Wanted: the fixed part of a propeller motor that hangs under a drone's arm pod. Datum: the underside of the drive board, on the motor axis; depths run down.

- Pod: a 66 mm rim, 5.25 mm above the datum, sealed by a 62 x 1 mm O-ring in a gap of 0.75 mm. Inside the ring a spigot, 62.2 mm at its root, reaches down to 3.3 mm above the datum.
- Four M3 screws come down through pod and board at (4, ±25) and (-16.5, ±19.2).
- Two 696 bearings (6 x 15 x 5 mm), at 3 to 8 and 15 to 20 mm, with a spacer between their outer rings.
- Stator: 20 mm bore, stack from 8.5 to 17.5 mm. Windings and spinning rotor ring reach up to 6 mm.
- Three motor leads rise at x = -24, 4.8 mm apart, through a silicone grommet that plugs their slot in this part.
- The shaft's 11 mm clip, 2.4 mm down, goes on sideways from above.
- The board sheds heat downward through a 12 x 28 mm pad, 2 mm thick when free, at x = -14.

The propeller lifts with 40 N, and motor torque peaks at 1.25 N m. Rain. 80,000 a year.

It must hold bearings true and lead heat away, so I choose aluminium A380: a die-cast dish with a central stem. Only the bearing bore, the stator's seat and the screw holes are machined. Bore and seat are turned in one chucking, which keeps rotor and stator concentric.

The stem is 19.96 mm outside with a 14.99 mm bore, a wall of 2.5 mm. The bore holds both bearings and ends in a lip above the upper one, broken only at the clip's pocket, which takes the 40 N of lift.

The 2 mm floor lies 1.5 mm under the board, so the pad is squeezed by a quarter. Four 7 mm bosses carry the board and take the screws. They stand 1.6 mm out below the floor for more thread, and still clear the windings by 0.9 mm.

A pocket beside the bore lets the clip slide onto the shaft. A rounded slot passes the three leads, and the dish's rim closes against the pod's seal.

CAD program (CadQuery, mm):

```python
"""Motor base. With stock, the casting before it is turned and tapped. The bore takes two 696 bearings.
z points up, and z = 0 lies 25.5 mm above the datum, the underside of the drive board."""

import cadquery as cq

WALL = 2
POD_RIM = -21
MOTOR_D = 66
MOTOR_SCREWS = [(x, s * y) for x, y in ((4, 25), (-16.5, 19.2)) for s in (-1, 1)]
DRIVE_Z = -25.5
PHASE_X = -24
PHASE_PITCH = 4.8
BASE_FLOOR, STEM_D, STEM_END, SEAT_Z = -29, 20, -45.5, -28.5
MOTOR_SEAT = 14.99
STATOR_Z = -34
CLIP_Z = -27.9


def rect(w, h, r, x=0):
    return cq.Sketch().push([(x, 0)]).rect(w, h).reset().vertices().fillet(r).reset()


def prism(sketch, z0, z1, draft=0):
    """An outline extruded from z0 to z1, narrowing by the draft."""
    return cq.Workplane("XY", origin=(0, 0, z0)).placeSketch(sketch).extrude(z1 - z0, taper=draft)


def pegs(places, d, z0, z1, draft=0):
    """Bosses or holes of diameter d at z0, narrowing by the draft toward z1."""
    return cq.Workplane("XY", origin=(0, 0, z0)).pushPoints(places).circle(d / 2).extrude(z1 - z0, taper=draft)


def rims(body, *radii):
    """The round edges of the given radii."""
    return body.edges("%CIRCLE").filter(lambda e: any(abs(e.radius() - r) < 1e-4 for r in radii))


PHASE_SLOT = rect(6, 2 * PHASE_PITCH + 6.4, 2.9, PHASE_X)
stock = 0

r, floor, end = MOTOR_D / 2, BASE_FLOOR + WALL, STEM_END
seat, stem = MOTOR_SEAT / 2, STEM_D / 2 - 0.02
turned = [(6.5, SEAT_Z), (seat, SEAT_Z), (seat, end + 0.3), (seat + 0.3, end), (stem - 0.4, end), (stem, end + 0.4), (stem, STATOR_Z),
          (11.5, STATOR_Z)]
cast = [(6.5, SEAT_Z - stock), (seat - stock - 0.4, SEAT_Z - stock), (seat - stock + 0.1, end), (stem + stock - 0.1, end),
        (stem + stock + 0.2, STATOR_Z - stock), (11.5, STATOR_Z - stock)]
base = (
    cq.Workplane("XZ")
    .polyline([(6.6, floor), *(cast if stock else turned), (11.7, BASE_FLOOR), (r - 0.25, BASE_FLOOR), (r, POD_RIM),
               (31.2, POD_RIM), (30.9, floor)])
    .close()
    .revolve(360, (0, 0), (0, 1))
)
base = rims(base, 11.7, 30.9).fillet(0.8)
base = rims(base, r - 0.25).fillet(1)

base = base.union(pegs(MOTOR_SCREWS, 7, floor - 1, DRIVE_Z, 3)).union(pegs(MOTOR_SCREWS, 7, floor - 1, BASE_FLOOR - 1.6, 3))
base = base.cut(prism(PHASE_SLOT, floor, BASE_FLOOR, 3))
clip_way = rect(14, 11.6, 3, 6)  # way in for the shaft clip, open to the bore so that it leaves no thin lip
base = base.cut(prism(clip_way, floor, CLIP_Z - 0.1, 3))
base = base.cut(prism(clip_way, floor, SEAT_Z - 0.2, 3).intersect(pegs([(0, 0)], MOTOR_SEAT + 0.6, floor, SEAT_Z - 1, 3)))
if not stock:
    base = base.cut(pegs(MOTOR_SCREWS, 3, DRIVE_Z, BASE_FLOOR - 2))

result = base
```
